- Supports the free-running end of a sweeper's roller brush and turns with it at 400 rpm.
- Datum: outer face of the outer bearing; distances run inward along the axis.
- Two sealed 6204 bearings (20 × 47 × 14 mm) sit at 0 to 14 and 58 to 72 mm, with a loose sleeve between their inner rings. The inner rings must be clamped.
- The roller's end plate starts at 98.5 mm. It has a 25.2 mm bore, 16 mm deep, and two 8.3 mm holes on a 22 mm radius.
- The roller's core round it is 104 mm in bore.
- The roller must slip off endways when worn.
- Load: 400 N radial at the roller, bumps included; no drive torque.
- Grit and dust.
- 100 a year.

Everything here is round and on one axis, so the hub is turned from C45 bar between chuck and centre.

A 25 mm spigot, 14 mm long, centres the roller, with a tapered nose so that a new one finds its way on. Behind it a 64 mm flange takes two reamed 8 mm holes for pins that make roller and hub turn together. The flange is 14 mm thick, enough to grip the pins.

A 27 mm shoulder then stops the inner bearing. The 20 mm journal runs through both bearings and ends 0.5 mm short of the outer one's face. A washer and a screw in the M8 end thread therefore clamp rings and sleeve against the shoulder.

The highest bending is at the middle of the inner bearing, 40 mm from the middle of the spigot: 400 N × 40 mm / 785 mm³ = 20 MPa. The bearing bore sets the diameter, not strength.

CAD program (build123d, mm):

```python
"""Idler hub, along z. The outer face of the outer bearing is z = 6, and the roller lies toward -z."""

import math
from build123d import *

PLAN = Plane.XY
ADD = Mode.ADD
CUT = Mode.SUBTRACT


def polar(radius, angle, centre=(0, 0)):
    return centre[0] + radius * math.cos(math.radians(angle)), centre[1] + radius * math.sin(math.radians(angle))


def ring_of(radius, count, start=0, centre=(0, 0)):
    return [polar(radius, start + 360 * k / count, centre) for k in range(count)]


def drill(diameter, plane, places, start, end, mode=CUT):
    """Holes square to a sketch plane, between two offsets from it."""
    add([Solid.make_cylinder(diameter / 2, abs(end - start), Plane(plane.from_local_coords((*p, min(start, end))), z_dir=plane.z_dir)) for p in places], mode=mode)


def turned(*profile, mode=ADD):
    """Adds a body of revolution about z, from (diameter, z) corners."""
    add(Solid.revolve(Face(Wire.make_polygon([(d / 2, 0, z) for d, z in profile])), 360, Axis.Z), mode=mode)


ROLLER_ARM_IN = 430
ROLLER_ARM_T = 8
ROLLER_ARM_OUT = ROLLER_ARM_IN + ROLLER_ARM_T
HOUSING_L = 66
HOUSING_FLANGE = 6
HUB_FACE, DRIVE_PINS = 346 - ROLLER_ARM_OUT, ring_of(22, 2)  # the flange's face toward the roller, and the places of the pins


def hub_profile(end):
    return [(0, HUB_FACE - 14), (22, HUB_FACE - 14), (25, HUB_FACE - 12.5), (25, HUB_FACE), (64, HUB_FACE), (64, HUB_FACE + 14), (27, HUB_FACE + 14), (27, -HOUSING_L), (20, -HOUSING_L), (20, end - 0.8), (18.4, end), (0, end)]


IDLER_END = HOUSING_FLANGE - 0.5
end = IDLER_END

with BuildPart() as hub:
    turned(*hub_profile(end))
    drill(8, PLAN, DRIVE_PINS, HUB_FACE, HUB_FACE + 14)  # H7
    drill(8, PLAN, [(0, 0)], end - 20, end)

result = hub.part
```
